Operators fill the drone's tank from buckets and hoses in the field. We need a basket in the filler neck that stops leaves and lumps thicker than 2 mm; a fine filter follows further on.

The neck is 110 mm outside and 104 mm inside, and at least 80 mm below its top edge is free. The basket hangs from that edge. A soft channel gasket wraps the basket's rim and seals on both neck and cap. It takes a rim 1.5 mm thick and 108.4 mm across, and its inner edge is 103.4 mm across.

An 80 mm nozzle must go in. Forty litres should pass within two minutes. The basket is lifted out and rinsed daily, and it meets pesticides and sunlight. Yearly need: 20,000.

Polypropylene stands the chemicals and moulds cheaply in one piece, so there is no mesh to tear or glue in. Sunlight makes the plain grade brittle, so the basket takes a UV-stabilised one.

The basket is 103.4 mm across at the top, which leaves 0.3 mm a side in the neck: the neck centres it, and it still lifts out by hand. It tapers to 95.4 mm at the floor, 50 mm down, so it leaves the mould easily and drops back in without catching. Inside, 92 mm remains at the floor for the 80 mm nozzle.

The floor has 24 radial slots, 24 × 1.5 mm, or 864 mm² in all. With the basket full, water leaves at about 0.6 × √(2 × 9.81 × 0.048) = 0.58 m/s. That is 30 L/min, so 40 litres would take about 80 seconds if the tank's air had another way out. With these slots alone it has none: the gasket seals the rim and the water covers every slot. The trapped air soon holds up the water and the flow falls to gulps, so the floor alone can't be relied on to pass 40 litres in two minutes.

The side wall therefore has twelve slots 1.5 mm wide, from the floor's edge up to 8 mm below the rim. At the 20 L/min that we need, the water stands no more than 21 mm deep: at that depth the floor's slots alone pass 0.6 × √(2 × 9.81 × 0.021) = 0.385 m/s over 864 mm², or 0.33 L/s. The air rises between basket and neck, where the taper leaves 0.9 mm at the side slots' tops and more below, and leaves through the 19 mm of slot above the water. Those openings come to about 340 mm², so the air passes at 1 m/s and holds the water back by less than 1 mm of depth. Forty litres thus pass in two minutes, with over half of the basket's depth in hand. Blades in the mould's outer half form the side slots along the draw, which is why these also cut through the floor's edge, and the tool needs no slides. The sprue sits under the floor, away from the rim where the gasket seals.

The model, in build123d:

```python
"""Strainer."""

from build123d import *

TANK_WALL = 3
NECK_D = 110
STRAINER_RIM = 1.5
BASKET_D = NECK_D - 2 * TANK_WALL - 0.6  # the neck's bore centres the strainer
CUT = Mode.SUBTRACT


def anticlockwise(corners):
    area = sum(a[0] * b[1] - b[0] * a[1] for a, b in zip(corners, corners[1:] + corners[:1]))
    return corners if area > 0 else corners[::-1]


def outline(corners, plane=Plane.XY):
    """A sketch through corners (x, y) or (x, y, radius)."""
    with BuildSketch() as sketch:
        Polygon(*[p[:2] for p in anticlockwise(corners)], align=None)
        for x, y, radius in (p for p in corners if len(p) > 2 and p[2]):
            fillet(sketch.vertices().sort_by_distance((x, y, 0))[0], radius)
    return plane * sketch.face()


def half_section(corners, place=Location()):
    """A sketch through corners (r, z), to be revolved about Z."""
    return place * outline(corners, Plane.XZ)


STRAINER_R = NECK_D / 2 - 0.8

r = BASKET_D / 2
with BuildPart() as basket:
    revolve(half_section([(0, -50), (r - 4, -50, 3), (r, 0), (STRAINER_R - 0.1, 0), (STRAINER_R, STRAINER_RIM), (r - 1.4, STRAINER_RIM), (r - 5.4, -48.5, 1.5), (0, -48.5)]), Axis.Z)
    with Locations((0, 0, -49)), PolarLocations(28, 24):
        Box(24, 1.5, 4, mode=CUT)
    with Locations((0, 0, -29.5)), PolarLocations(r - 3, 12):  # air leaves here, above the water; open below, so that the mould's blades draw out
        Box(8, 1.5, 43, mode=CUT)

result = basket.part
```
